This tray carries the power board of a mobile robot and anchors two cables that lead to its moving lift.

Datum: the board's centre, x toward the robot's rear, y toward its side.
- Board 110 x 130 mm, on four press-in standoffs for 4.2 mm holes, at x ±50, y ±60. They hold it 12 mm above the tray's underside.
- The chassis offers a flat round boss, 124 mm across, centred at (-15, -7), with M5 threads at (19, -7) and (-49, -7).
- The cables, 7 mm thick to the lift's turn motor and 5 mm to that motor's encoder, hang in loops that roll with a 60 mm stroke. Their fixed ends must be gripped at (-72, 87) and (-64, 69), in that order, by split grommets with a 12 mm neck and a 2 mm groove.
- The tray may reach 5 mm past the board's edges, and further only toward the cables.

The robot shakes over floor joints. 1,000 a year.

Everything here lies in one plane, so the tray is a single flat laser cutting with no bends. Sheet of 2 mm suits the grommets' groove and holds the pressed standoffs; galvanised steel needs no further coating.

The main field is 116 x 136 mm, 3 mm larger than the board on each side, so a knock in assembly meets steel first. A tongue reaches out 25 mm in x and 31 mm in y from one corner and carries the two 12 mm grommet holes. This puts the cables' fixed ends on the same piece as the board, so that the pull of the loops goes into the tray and not on along the cables to their plugs. The grommet at (-72, 87) has a 7 mm bore for the motor's cable. The one at (-64, 69) needs a 5 mm bore, because the encoder's 5 mm cable would slide in a 7 mm bore with 2 mm of play. Neck and groove are the same on both, so the tray's two holes are alike. Each cable also needs a cable tie, drawn tight round it on top of its grommet, to take the loop's downward pull. The model shows the tray alone, so the two different grommets and the two ties must be ordered and fitted with it.

Two 5.5 mm holes take the M5 screws into the boss. They lie under the board, where 10 mm of space clears their 5 mm heads. The tray is therefore screwed down before the board goes on. Outer corners are rounded to 6 mm to spare the leads nearby.

The model, in FreeCAD:

```python
"""Board tray."""

from math import cos, radians, sin
import FreeCAD as App
import Part
from FreeCAD import Vector

CASTER_X = 330
REAR_CASTER_Y = 190
SHEET_T, TRAY_SIZE, TRAY_TONGUE = 2, (116, 136), ((262, 310), (250, 296))
GROMMETS, GROMMET_SIZE = ((273, 284), (281, 266)), (16, 12, 7, 3)  # flange, neck, bore and lip; the second grommet, for the encoder's cable, needs a bore of 5
BOARD_PLACE = (345, 197)
BOARD_HOLES = (100, 120)
CONTACTOR_CASE = (52, 44, 44, 34)
PASS = {3: 3.4, 4: 4.5, 5: 5.5, 6: 6.6, 8: 9, 10: 11, 12: 12.5}
SIDES = (-1, 1)


def polar(r, angle, centre=(0, 0)):
    return (centre[0] + r * cos(radians(angle)), centre[1] + r * sin(radians(angle)))


def bolt_circle(r, count, phase=0, centre=(0, 0)):
    return [polar(r, phase + 360 * k / count, centre) for k in range(count)]


def bolt_square(size, centre=(0, 0)):
    return [(centre[0] + i * size[0] / 2, centre[1] + j * size[1] / 2) for i in SIDES for j in SIDES]


def ear_holes(case, centre, angle=0):
    return bolt_circle(case[3], 2, angle, centre)


REAR_CASTERS = [(CASTER_X, s * REAR_CASTER_Y) for s in SIDES]
TRAY_BOLTS = ear_holes(CONTACTOR_CASE, REAR_CASTERS[1])
BOARD_BOLTS = bolt_square(BOARD_HOLES, BOARD_PLACE)


def rounded(xs, ys, radius):
    plate = Part.makeBox(xs[1] - xs[0], ys[1] - ys[0], SHEET_T, Vector(xs[0], ys[0], 0))
    corners = [e for e in plate.Edges if e.BoundBox.ZLength > SHEET_T / 2]
    return plate.makeFillet(radius, corners)


STANDOFF_D = 4.2


def make_tray():
    """Two grommets in its tongue grip the fixed ends of the turn motor's rolling loops."""
    width, length = TRAY_SIZE
    offset = Vector(-BOARD_PLACE[0], -BOARD_PLACE[1], 0)
    plate = rounded((-width / 2, width / 2), (-length / 2, length / 2), 6)
    tongue = rounded(*TRAY_TONGUE, 6).translated(offset)
    holes = []
    for size, places in ((PASS[5], TRAY_BOLTS), (STANDOFF_D, BOARD_BOLTS), (GROMMET_SIZE[1], GROMMETS)):
        for x, y in places:
            holes.append(Part.makeCylinder(size / 2, SHEET_T + 2, Vector(x, y, -1) + offset))
    return plate.fuse(tongue).removeSplitter().cut(holes)


result = make_tray()
Part.show(result)
```
